A hand-held vaccination syringe needs a piston that draws in and expels vaccine in a clear 7 mm bore, 26 mm for 1 mL, up to 2,000 times a day; it is boiled, and brass is not allowed. Measured back from the small edge of the barrel's front cone (2.4 to 7 mm over 1.4 mm) at the end of the stroke, the inlet port ends at 1.6 mm, the scale's zero tick is at 3.2 mm, the parallel bore ends at 31.2 mm, and the acetal push rod begins at 38.2 mm, with a socket 3.52 mm across and 11 mm deep. A 4.3 × 1.5 mm silicone O-ring seals the piston and shows the dose, a DIN 6799 size 4 clip, 9 mm across, needs its rear face at 35.3 mm to stop the dose sleeve, and a hard grip on a blocked needle makes 60 bar and 232 N; yearly need is 100,000.

Vaccine, boiling and 232 N on a stem that must pass a 7 mm bore lead to 316 stainless steel. At 100,000 a year the piston is cold headed from wire. The stem stays at its 5 mm wire size; the head and the clip's groove are turned.

The front face is a cone parallel to the barrel's wall, so little liquid stays behind. The ring's groove is centred 3.2 mm from the tip, on the zero tick. Its front edge lies 0.55 mm behind the inlet port, so the ring never rubs across the port's edge.

The groove is 4.32 mm across, which squeezes the cord by 11%. Behind it the head is 6.9 mm, so 60 bar finds a gap of only 0.05 mm a side.

The stem keeps the 9 mm clip outside the bore; the clip's groove, 4 mm across, sees 232 / 12.6 = 18 MPa. The rod pushes on a 5 mm shoulder, and a knurled 3.6 mm spigot presses into its socket.

CAD program (CadQuery, mm):

```python
"""Piston. x runs back from the middle of the ring's groove; the brief's datum, at the piston's tip, is x = -3.2."""

from math import radians, tan
import cadquery as cq

BARREL_X = 23.5
SLEEVE_X = 86.5
ROD_X = 89
BORE = 7
STROKE = 26
BORE_START = 2.7
ZERO = 4.5
FRONT_CONE = tan(radians(31))  # the bore's front wall and the piston's face
THROAT_D = 2.4
BORE_FRONT = BORE_START - FRONT_CONE * (BORE - THROAT_D) / 2
PISTON_D = 6.9
PISTON_NOSE_D = 6.7
PISTON_BACK = 2.2
STEM_D = 5
GROOVE_D = 4.32
GROOVE_W = 2
SPIGOT_D = 3.6
SPIGOT_L = 10
PISTON_X = BARREL_X + ZERO + STROKE
STEM_END = ROD_X - PISTON_X
CLIP_GROOVE_D = 4
CLIP_T = 0.7
OVERRUN = 0.4  # the sleeve turns so far past both ends of the scale, to take up tolerances
CLIP_BACK = SLEEVE_X - OVERRUN - PISTON_X

front, nose, tip = BORE_FRONT - ZERO, PISTON_NOSE_D / 2, STEM_END + SPIGOT_L
clip_front = CLIP_BACK - CLIP_T - 0.05
piston = (
    cq.Workplane("XY")
    .polyline([
        (front, 0), (front, THROAT_D / 2), (front + FRONT_CONE * (nose - THROAT_D / 2), nose), (-GROOVE_W / 2, nose),
        (-GROOVE_W / 2, GROOVE_D / 2), (GROOVE_W / 2, GROOVE_D / 2), (GROOVE_W / 2, PISTON_D / 2), (PISTON_BACK, PISTON_D / 2),
        (PISTON_BACK, STEM_D / 2), (clip_front, STEM_D / 2), (clip_front, CLIP_GROOVE_D / 2),
        (CLIP_BACK, CLIP_GROOVE_D / 2), (CLIP_BACK, STEM_D / 2),
        (STEM_END, STEM_D / 2), (STEM_END, SPIGOT_D / 2), (tip - 0.8, SPIGOT_D / 2),
        (tip, SPIGOT_D / 2 - 0.3), (tip, 0),
    ])
    .close()
    .revolve(360, (0, 0, 0), (1, 0, 0))
)

result = piston
```
